A car body shell rests on four posts of a transport fixture, and a pin on each post enters a hole in the shell. This part closes the post's top, carries the shell and holds the pin.

- Post: square steel tube 40 × 40 × 4 mm, its top 1315 mm above the floor. The shell's sheet must lie at 1340 mm.
- Shell hole: 35.2 mm, on the post's axis.
- Pin: hardened, with a ground shank of 16.03 mm, 20 mm long, below a shoulder at the sheet's level. A worn pin is knocked out from below, up through the tube: the post is unbolted, and a drift enters by the 12 mm hole in its foot.
- The shell may rock, so one post can bear 4.9 kN. In an emergency stop one pin takes 1.5 kN sideways, about 7 mm above the sheet's level.
- The sheet must not be dented.
- Indoors; 120 a year.

Tube end and sheet are 25 mm apart, so the cap is 25 mm thick. That holds the full 20 mm shank, with 5 mm to spare.

A 50 × 50 mm top leaves 2500 − 973 = 1530 mm² of contact round the shell's hole. At 4.9 kN the pressure is 3.2 MPa, which won't mark the sheet. It also stands 5 mm past the tube on each side, a ledge for the weld.

The 16 mm bore grips the shank by 0.03 mm. It is reamed after welding, which would otherwise distort it, and its mouth is chamfered to start the pin. It goes right through, so a drift can reach a worn pin.

S235 welds to the tube without preheating, and the hardened pin takes the wear. The block is simply sawn from flat bar.

The model, in CadQuery:

```python
"""Pin cap. The shell rests on it. Its underside, on the tube's end 1315 mm above the floor, is z = 0."""

import cadquery as cq

LEAD_IN = 0.5
PIN_CAP = (50, 25)
BODY_PIN_SHANK = (16.03, -20, 0)

size, h = PIN_CAP
d = round(BODY_PIN_SHANK[0])

# Bores that fit, with their lead-in.
cap = (
    cq.Workplane("XY")
    .box(size, size, h, centered=(True, True, False))
    .faces(">Z")
    .workplane()
    .cskHole(d, d + 2 * LEAD_IN, 90)
)

result = cap
```
